A robot's waist must turn freely to ±240° and be stopped just beyond, so a loose part has to pass the push from a pin in the turning hub to a fixed buffer. Heights count from the floor of a round trough, with outer wall Ø110 mm and on its inner side a Ø95 mm flange 6 mm high: screw heads on Ø84 mm reach 9 mm, the Ø8 mm pin hangs down to 10 mm at radius 42 mm, the buffer's top is at 14.5 mm, the hub's underside at 15 mm, and its Ø96 mm step ends under a Ø100 mm rim at 20.5 mm. The buffer's faces stand at ±89° and the pin rests at 180°; the buffer pushes back with 2.4 kN, or an estimated 4.2 kN if the motor drives on, and 1,500 parts are needed a year.

The pin runs inside the trough and the buffer lies in it, so the part needs a dog that reaches both, and a hoop to guide it.

The hoop has a Ø97 mm bore, 0.5 mm clear of the hub's step, and is 5.5 mm high, so the rim above keeps it down. The dog is 24° wide and meets the buffer after 77°. It hangs to the trough's floor. Its inner tab lies between 9.5 and 14.5 mm, half a millimetre above the screw heads and below the hub.

Each side of the tab has a Ø9 mm seat for the pin. They bring the stop to 166 + 77 = 243°. At 4.2 kN the pin pushes with 4.2 × 51.5/42 = 5.15 kN on 8 by 4.5 mm, or 143 MPa. I use 42CrMo4 hardened to 40 HRC.

Milled from solid, most of the blank would be chips. Investment casting gives hoop, dog and seats at once, and the loose fit suits it.

The part in FreeCAD (millimetres):

```python
"""Stop ring. A hoop round the hub's step. Its dog hangs into the trough and reaches in over the screw heads, with a seat for the hub's pin on each side. The trough's floor is at z = 157."""

import math
import FreeCAD as App
import Part
from FreeCAD import Vector


def polar(r, angle, about=(0, 0)):
    return about[0] + r * math.cos(math.radians(angle)), about[1] + r * math.sin(math.radians(angle))


STOP_RING = (97, 109, 5.5)
STOP_RING_Z = 171.5
DOG_R, DOG_Z, DOG_HALF, DOG_SEAT, DOG_SEAT_AT = 39, 166.5, 12, 9, 14.7  # its half width and the places of the pin's two seats are angles
GROOVE_Z = 157
HUB_STOP_R = 42
ORIGIN, AXIS = Vector(0, 0, 0), Vector(0, 0, 1)


def corner(r, z, blend, side):
    """The round between the dog and the bore, above (side 1) or below (side -1) the dog."""
    x, y = r - blend, z + side * blend
    mx, my = polar(blend, -45 * side, (x, y))
    return Vector(r, 0, y), Vector(mx, 0, my), Vector(x, 0, z)


bore, outside, high = STOP_RING
top = STOP_RING_Z + high

# The hoop, with its seam opposite the dog, cut away below the ring except at the dog
hoop = Part.makeCylinder(outside / 2, top - GROOVE_Z, Vector(0, 0, GROOVE_Z))
hoop = hoop.cut(Part.makeCylinder(bore / 2, top - GROOVE_Z, Vector(0, 0, GROOVE_Z)))
hoop = hoop.rotated(ORIGIN, AXIS, 180)
away = Part.makeCylinder(outside / 2 + 5, STOP_RING_Z - GROOVE_Z + 1, Vector(0, 0, GROOVE_Z - 1), AXIS, 360 - 2 * DOG_HALF)
hoop = hoop.cut(away.rotated(ORIGIN, AXIS, DOG_HALF))

# The dog's reach inside the bore
a, a_mid, b = corner(bore / 2, STOP_RING_Z, 0.8, 1)
f, e_mid, e = corner(bore / 2, DOG_Z, 2, -1)
c, d = Vector(DOG_R, 0, STOP_RING_Z), Vector(DOG_R, 0, DOG_Z)
section = Part.Face(Part.Wire([
    Part.Arc(a, a_mid, b).toShape(),
    Part.LineSegment(b, c).toShape(),
    Part.LineSegment(c, d).toShape(),
    Part.LineSegment(d, e).toShape(),
    Part.Arc(e, e_mid, f).toShape(),
    Part.LineSegment(f, a).toShape(),
]))
dog = section.rotated(ORIGIN, AXIS, -DOG_HALF).revolve(ORIGIN, AXIS, 2 * DOG_HALF)
for side in (1, -1):
    x, y = polar(HUB_STOP_R, side * DOG_SEAT_AT)
    dog = dog.cut(Part.makeCylinder(DOG_SEAT / 2, STOP_RING_Z - DOG_Z, Vector(x, y, DOG_Z)))

result = hoop.fuse(dog).removeSplitter()
Part.show(result)
```
